The shaft of a small stepper motor carries a rotor with an axial magnet between two steel cores and drives a belt pulley. Counted back from the mounting face, a bearing of 5 mm bore sits at 0.5 to 5.5 mm, the rotor at 7.8 to 22.8 mm with core bores of 5.10 mm, and a second such bearing at 25.1 to 30.1 mm; forwards, the pulley needs 5 mm (+0/-0.012) out to 21 mm, with a flat 17 mm long that leaves 4.5 mm. It passes on 0.23 N m, takes a belt pull of 28 N at 20 mm in front of the face, must not carry the magnet's flux from core to core, and is wanted 200,000 times a year.

The flux decides the material. Stainless 303 is practically non-magnetic and cuts freely, so the shaft is turned from drawn bar and then ground.

The belt's moment is largest at the middle of the front bearing: 28 × 23 = 644 N mm, or 52 MPa in 5 mm. At the start of the flat it is about 43 MPa. Both are low for this steel.

The diameters rise towards the rotor so that everything can be pushed on from the ends. The output end is 5 mm, the journals are 5.005 mm for a tight bearing, and the rotor seat is 5.12 mm. The cores slide over the journals and only grip on the seat, 0.02 mm tight, without key or shoulder.

The flat ends in a 0.5 mm radius rather than a sharp step. The shaft is 51.6 mm long and runs 0.5 mm past the rear bearing.

CAD program (CadQuery, mm):

```python
"""Shaft."""

import cadquery as cq

SHAFT_D, SHAFT_OUT = 5, 21
FLAT_L, FLAT_ACROSS, FLAT_RUNOUT = 17, 4.5, 0.5
TIP_CHAMFER = 0.5
LEAD_IN = 0.3
FRONT_H = 8
REAR_H = 9
SHEET = 0.5
STATOR_SHEETS = 33
ROTOR_SHEETS = 13  # in each core
ROTOR_LEAD = 0.2  # the rotor's front end stands this far past the stator's
MAGNET_H = 2
ROTOR_SEAT_D = 5.12
JOURNAL_D = 5.005  # 5 k5 for the 625 bearings, which pass over the 5 h7 output end
SPACER_H = 2.3
SHAFT_TAIL = 0.5  # past the rear bearing
BEARING_W = 5
STACK = STATOR_SHEETS * SHEET
CORE_TOP = REAR_H + STACK
FACE_Z = CORE_TOP + FRONT_H
ROTOR_L = 2 * ROTOR_SHEETS * SHEET + MAGNET_H
ROTOR_TOP = CORE_TOP + ROTOR_LEAD
ROTOR_Z = ROTOR_TOP - ROTOR_L
REAR_BEARING_Z = ROTOR_Z - SPACER_H - BEARING_W
SHAFT_Z = REAR_BEARING_Z - SHAFT_TAIL
SHAFT_L = FACE_Z + SHAFT_OUT - SHAFT_Z
FRONT_SEAT_Z = ROTOR_LEAD + SPACER_H + BEARING_W


def shaft_profile():
    """The shaft's side as (radius, z), from its rear end: journal, rotor seat, journal, output end."""
    out, journal, seat = SHAFT_D / 2, JOURNAL_D / 2, ROTOR_SEAT_D / 2
    start, end, past = ROTOR_Z - SHAFT_Z, ROTOR_TOP - SHAFT_Z, CORE_TOP + FRONT_SEAT_Z - SHAFT_Z
    return [(out - LEAD_IN, 0), (journal, LEAD_IN), (journal, start - LEAD_IN), (seat, start), (seat, end), (journal, end + LEAD_IN),
            (journal, past), (out, past + LEAD_IN), (out, SHAFT_L - TIP_CHAMFER), (out - TIP_CHAMFER, SHAFT_L)]


shaft = (
    cq.Workplane("XZ")
    .polyline([(0, 0), *shaft_profile(), (0, SHAFT_L)])
    .close()
    .revolve(360, (0, 0, 0), (0, 1, 0))
)
flat = (
    cq.Workplane("XY")
    .box(SHAFT_D, 2 * SHAFT_D, 2 * FLAT_L, centered=(False, True, False))
    .edges("|Y")
    .fillet(FLAT_RUNOUT)
    .translate((FLAT_ACROSS - SHAFT_D / 2, 0, SHAFT_L - FLAT_L - FLAT_RUNOUT))
)

result = shaft.cut(flat)
```
